At each end of its travel, a lifting carriage must land on rubber buffers and tell a switch that it has arrived. We want one projecting piece that does both jobs.

It stands square on the outer face of the carriage's side plate, which is 12.7 thick with an 11 mm hole on the piece's axis. From that face, the buffers' centres lie 60 mm out. They are 30 in diameter and meet the piece from above or below. An inductive switch looks at its end from 89 mm out and senses steel within 4 mm. A column's face runs 20 mm from the axis.

If the drive runs on at its peak, one piece takes 2.6 kN at the buffer. Four pieces meet buffers; a fifth only trips a switch. That makes 60 a year.

A round bar will do everything here, and it needs no orientation when it is screwed on. I use bright S235, 30 mm in diameter. That covers the buffer's full width and leaves 5 mm to the column.

The switch settles the length. At 87 mm the end stops 2 mm short of its nose, half the sensing distance, and the buffer still lands well inside.

The buffer load gives 2.6 kN × 60 mm = 157 N m at the plate. In the bar, hollowed by its thread, that is about 60 MPa. The joint matters more. One M10 screw clamps with some 27 kN, acting 15 mm from the bar's edge, so it takes about 400 N m to tip it. The thread is 16 deep, for a screw from inside the plate.

Sawing, one tapped hole and zinc plating finish it. The fifth piece is the same, to save a drawing.

CAD program (CadQuery, mm):

```python
"""Stop lug."""

import cadquery as cq

PITCH = {4: 0.7, 5: 0.8, 6: 1.0, 8: 1.25, 10: 1.5, 12: 1.75, 16: 2.0, 20: 1.5}  # M20x1.5 is the conduit thread of EN 60423
LUG_D = 30
LUG_L = 87


def hole_section(d, depth):
    """Half the section of a drilled hole, as radius and depth."""
    r = d / 2
    core, floor = round(d - PITCH[d], 1) / 2, depth + 3 * PITCH[d]
    return [(0, 0), (r, 0), (r, depth), (core, depth), (core, floor), (0, floor + 0.6 * core)]


hole = cq.Workplane("XZ").polyline(hole_section(10, 16)).close().revolve(360, (0, 0), (0, 1))

result = cq.Workplane("XY").circle(LUG_D / 2).extrude(LUG_L).cut(hole)
```
